A drone's motor mount sits on top of its arm tube. This piece closes the grip from below.

Measure inboard from the tube's outer end, and down from its axis. The tube is 20 mm outside, with a vertical 4 mm cross hole at 17 mm. The mount covers the tube from 0 to 34 mm, and its face lies 0.4 mm above the axis. Four M2.5 screws come down through it at 4 and 30 mm, 14.5 mm to each side. Their tips reach 5 mm below the axis, and they need a thread here that survives repeated repair.

The motor axis is 48.5 mm beyond the tube's end and lifts with 27 N. About the inner screws that puts 27 x 78.5/26 = 82 N on the outer pair. The grip must hold after years outdoors. 8,000 a year.

The cap is a half shell, 34 mm long with 2 mm of wall round the tube, moulded in PA6-GF30. It parts at the split face, so the core forms the saddle and a 3.95 mm peg for the cross hole.

Its face stops 0.4 mm below the axis. With the mount's own 0.4 mm, that leaves 0.8 mm open, so the screws squeeze the tube and can be tightened again if the nylon creeps.

Bare nylon threads would wear, so each lug takes a brass insert 4 mm long. It goes in from the underside, against a 1.1 mm shoulder. The screw pulls it into the nylon, not out of it. At 300 N a screw, the outer pair holds 600 N against the 82 N of thrust. Where the lugs face each other, they blend into the flat sides with 2 mm radii.

The part in OpenSCAD (millimetres):

```openscad
// Mount cap. The lower half of the collar; it is modelled with its saddle facing down.
//
// x runs outward from the motor axis, so the tube's outer end is at x = -48.5; z starts at the tube's axis and points down once the cap is fitted.

$fn = 96;
eps = 0.01;

DRAFT = 1;
PIN_DRAFT = 0.6;
LEAD_IN = 0.5;
M25_HOLE = 2.9;
M25_INSERT_D = 3.5;
INSERT_L = 4;
LUG_R = 3.5;  // round an M2.5 insert
WHEELBASE = 737;
ARM_D = 20;
ARM_L = 255;
ARM_FROM = 65;
PEG_AT = 17;
// a peg in every saddle stands in the tube's cross hole: it sets the motor upright and keeps the arm in
PEG_D = 3.95;
PEG_H = 1.5;
PEG_EDGE = 0.3;
MOUNT_GAP = 0.8;  // open with the screws at 0.15 N m beyond the drag of their thread lock (300 N each), also on a tube at its lower limit; overtightened lugs meet
COLLAR_D = 24;
COLLAR_FROM = -82.5;
CAP_APEX = 16;  // height at which the cap's slopes would meet
COLLAR_TO = ARM_FROM + ARM_L - WHEELBASE / 2;
COLLAR_LUG_XS = [-78.5, -52.5];
COLLAR_LUG_Y = 14.5;
COLLAR_BLEND = 2;
CAP_LUG_H = 5.5;

split_z = MOUNT_GAP / 2;
lug_rise = CAP_LUG_H - split_z;
knee = COLLAR_D / 2 - lug_rise * tan(DRAFT);

// The seat of an arm tube, along x, with a lead-in at its mouth.
module arm_bore(mouth, end) {
    r = ARM_D / 2;
    rotate([0, 90, 0])
        rotate_extrude()
            polygon([
                [0, mouth - 1],
                [r + LEAD_IN, mouth - 1],
                [r + LEAD_IN, mouth],
                [r, mouth + LEAD_IN],
                [r, end],
                [0, end]
            ]);
}

// Hangs from the crown of a saddle into the tube's cross hole.
module peg(x) {
    r = PEG_D / 2;
    top = ARM_D / 2;
    edge_h = PEG_EDGE * cos(PIN_DRAFT);
    translate([x, 0, 0])
        rotate_extrude()
            polygon([
                [0, top - PEG_H],
                [r - PEG_H * tan(PIN_DRAFT) - PEG_EDGE, top - PEG_H],
                [r - (PEG_H - edge_h) * tan(PIN_DRAFT), top - PEG_H + edge_h],
                [r, top],
                [r, top + 0.5],  // rooted in the crown
                [0, top + 0.5]
            ]);
}

// The flat sides and the rounded crown, with ends that lean inward.
module saddle() {
    crown_r = COLLAR_D / 2;
    slope = atan((CAP_APEX - CAP_LUG_H) / knee);
    crown_z = CAP_APEX - crown_r / cos(slope);
    lean = tan(2 * DRAFT);
    low = split_z - 1;
    intersection() {
        translate([COLLAR_FROM - 1, 0, 0])
            rotate([90, 0, 90])
                linear_extrude(COLLAR_TO - COLLAR_FROM + 2)
                    polygon(concat(
                        [[COLLAR_D / 2, split_z], [knee, CAP_LUG_H]],
                        [for (i = [0:32])
                            let (a = slope * (1 - i / 16))
                            [crown_r * sin(a), crown_z + crown_r * cos(a)]],
                        [[-knee, CAP_LUG_H], [-COLLAR_D / 2, split_z]]
                    ));
        rotate([90, 0, 0])
            linear_extrude(2 * COLLAR_D, center = true)
                polygon([
                    [COLLAR_FROM + 0.05 + (low - split_z) * lean, low],
                    [COLLAR_TO - 0.05 - (low - split_z) * lean, low],
                    [COLLAR_TO - 0.05 - (CAP_APEX - split_z) * lean, CAP_APEX],
                    [COLLAR_FROM + 0.05 + (CAP_APEX - split_z) * lean, CAP_APEX]
                ]);
    }
}

// Fills the corner between a lug and a flat side, towards -x and -y of the arc's centre.
module blend(r) {
    difference() {
        translate([-r - 1, -r - 1, 0])
            cube([r + 1, r + 1, lug_rise]);
        translate([0, 0, -eps])
            cylinder(
                h = lug_rise + 2 * eps,
                r1 = max(0, r - eps * tan(DRAFT)),
                r2 = r + (lug_rise + eps) * tan(DRAFT)
            );
    }
}

// A pair of lugs across the tube; the other pair is towards +x.
module lugs() {
    hull()
        for (side = [1, -1])
            translate([0, side * COLLAR_LUG_Y, 0])
                cylinder(h = lug_rise, r1 = LUG_R, r2 = LUG_R - lug_rise * tan(DRAFT));
    for (side = [0, 1])
        mirror([0, side, 0]) {
            translate([LUG_R + COLLAR_BLEND, COLLAR_D / 2 + COLLAR_BLEND, 0])
                blend(COLLAR_BLEND);
            translate([-LUG_R, COLLAR_D / 2, 0])
                mirror([1, 0, 0])
                    blend(0);
        }
}

// One half of the collar round the tube, with four lugs blended into its flat sides, before the bore.
module half_collar() {
    saddle();
    for (i = [0, 1])
        translate([COLLAR_LUG_XS[i], 0, split_z])
            mirror([i, 0, 0])
                lugs();
}

// the screws pull the inserts onto a shoulder
module insert_hole() {
    translate([0, 0, split_z - 1])
        cylinder(h = lug_rise + 1, d = M25_HOLE);
    translate([0, 0, CAP_LUG_H - INSERT_L])
        cylinder(h = INSERT_L + 1, d = M25_INSERT_D);
}

difference() {
    union() {
        difference() {
            half_collar();
            arm_bore(COLLAR_FROM, COLLAR_TO + 1);
        }
        peg(COLLAR_TO - PEG_AT);
    }
    for (x = COLLAR_LUG_XS, side = [1, -1])
        translate([x, side * COLLAR_LUG_Y, 0])
            insert_hole();
}
```
